- Hood over the display of a walk-behind paint sprayer; it keeps rain and knocks off and leaves the screen open to the operator.
- It sits on a flat sloping plate. Datum: the lower pair of fixing holes, on the plate's centre line.
- Fixing holes for 4.8 mm tapping screws: 112 mm each side of centre, in two rows 63 mm apart.
- The display tilts 30 degrees each way about a cross axis 158 mm up the plate and 80 mm above it. Its bracket is 110 mm wide. The display itself is 104 mm wide, 80 tall and 32 deep, with the axis 19 mm below its top edge.
- A clamping knob with a 13 mm stem enters the display from each side on that axis, and is turned by hand from outside. Its head starts 93 mm from the centre line.
- A pressure sensor, 19 mm across flats, pokes in from the right, 48 mm below the datum and 23 mm above the plate, and ends 98.5 mm from the centre line. It is already there when the hood goes on.
- Sun, rain, paint mist. 2,000 a year.

A curved hood at this volume suits injection moulding, and ASA stands up to sunlight. Walls are 3 mm, but thin to about 2 mm at the visor's lip, where the roof turns down. The body is a run of arches that narrow away from the plate, so it draws off its core.

The face toward the operator is cut away on a slant, which leaves a visor over the screen. A small wing at the lower right covers the sensor. Its side has a slot that is open at the rim, 32 mm wide there and 28 at the top, so the hood drops straight over the sensor.

The two knob holes lie across the mould's draw, so they are drilled afterwards instead of paying for side cores. At 16 mm they clear the stems by 1.5 mm all round, and the knob heads stay outside. A 3 mm flange reaches out on both sides to the four screws.

The model, in CadQuery:

```python
"""Shroud. x runs across the plate, y up it and z out of it. The plate's face is at z = 28, and the brief's datum at (0, 180, 28)."""

import math
import cadquery as cq

SIDES = (-1, 1)  # the cart's right, its left
CLEAR = {5: 5.5, 6: 6.6, 8: 9, 10: 11, 16: 17}
RAIL = (25, 50, 2, 4)
TAIL_Y = 195
UPRIGHT_X = 112
HIP_Z = 370
KNEE_Z = 700
LEAN = 10
RAKE = 40
FOOT_T = 6
FOOT_Y = TAIL_Y + RAIL[0] / 2
HIP_Y = FOOT_Y + FOOT_T + RAIL[1] / 2
UP_OUT = UPRIGHT_X + RAIL[0] / 2
FACE = RAIL[1] / 2
HEAD = cq.Location((0, HIP_Y + (KNEE_Z - HIP_Z) * math.tan(math.radians(LEAN)), KNEE_Z), (1, 0, 0), 90 - RAKE)
SHROUD_U = (180, 243)
PLATE_T = 3
PANEL_U = 345
LUG_T = 5
PLATE_TOP, PLATE_OUT = FACE + PLATE_T, UP_OUT + PLATE_T
DISPLAY_AT = (338, 108)
WALL = 3
SHROUD = [(118, 92, 108), (190, 98, 126), (260, 97, 137), (320, 88, 146), (360, 82, 148), (385, 78, 142), (402, 72, 126)]  # each arch's y, half width, and z at its top
CHIN, VISOR, WING = ((132, 62), (226, 162)), ((PANEL_U - 15, PLATE_TOP), (399, 120)), (-100, 116, 46, 84, 80)
FILTER_FLAT = 30
FILTER = cq.Location((-PLATE_OUT - LUG_T - FILTER_FLAT, 342, 778))
SENSOR_Z = 56


def mirrored(half):
    return half + [(-x, z) for x, z in half[::-1]]


def crosswise(points, length):
    """A prism that runs along X from x = -150, from corners in YZ."""
    return cq.Workplane("YZ", origin=(-150, 0, 0)).polyline(points).close().extrude(length)


def oblong(width, length, radius):
    return cq.Sketch().rect(width, length).vertices().fillet(radius)


def shroud_body(inset):
    """The hood over the display, lofted through arches, with its flat chin and the wing over the transducer."""
    arches = []
    for u, half, top in SHROUD:
        half, high = half - inset, top - PLATE_TOP - inset
        arch = [
            cq.Vector(x * half, u, PLATE_TOP + z * high)
            for x, z in mirrored([(1.02, -0.1), (0.98, 0.3), (0.91, 0.66), (0.74, 0.88), (0.35, 0.98)])
        ]
        arches.append(cq.Wire.assembleEdges([cq.Edge.makeSpline(arch), cq.Edge.makeLine(arch[-1], arch[0])]))
    (u0, n0), (u1, n1) = CHIN
    x, u, width, length, top = WING
    chin = crosswise(
        [(u0 + inset - 2, 0), (u0 + inset, n0 - 0.4 * inset), (u1 + inset, n1 - 0.4 * inset), (0, n1), (0, 0)], 300
    )
    wing = (
        cq.Workplane("XY", origin=(x, u, PLATE_TOP))
        .placeSketch(oblong(width - 2 * inset, length - 2 * inset, 10 - inset))
        .extrude(top - PLATE_TOP - inset, taper=3)
        .faces(">Z")
        .edges()
        .fillet(7 - inset)
    )
    below = cq.Workplane("XY").box(400, 500, PLATE_TOP, centered=(True, False, False))
    return cq.Workplane(obj=cq.Solid.makeLoft(arches)).cut(chin).union(wing).cut(below)


def shroud_shell():
    flange = (
        cq.Workplane("XY", origin=(0, sum(SHROUD_U) / 2, PLATE_TOP))
        .placeSketch(oblong(2 * UP_OUT - 8, SHROUD_U[1] - SHROUD_U[0] + 20, 6))
        .extrude(WALL)
    )
    return shroud_body(0).union(flange)


def shroud_moulding():
    (u0, n0), (u1, n1) = VISOR
    visor = crosswise([(u0, n0), (2 * u1 - u0, 2 * n1 - n0), (500, n0)], 300)
    u = (HEAD.inverse * FILTER * cq.Location((0, 0, SENSOR_Z))).toTuple()[0][1]
    window = (
        crosswise([(u + y, z) for y, z in mirrored([(16, PLATE_TOP), (14, 67)])], 35)
        .edges("|X and >Z")
        .fillet(8)
    )
    holes = (
        cq.Workplane("XY", origin=(0, 0, PLATE_TOP))
        .pushPoints([(s * UPRIGHT_X, u) for s in SIDES for u in SHROUD_U])
        .circle(CLEAR[5] / 2)
        .extrude(WALL)
    )
    return (
        shroud_shell()
        .cut(shroud_body(WALL))
        .cut(visor)  # open toward the operator
        .cut(window)  # for the transducer
        .cut(holes)
    )


display_bore = cq.Workplane("YZ", origin=(-150, 0, 0)).center(*DISPLAY_AT).circle(16 / 2).extrude(300)

result = shroud_moulding().cut(display_bore)
```
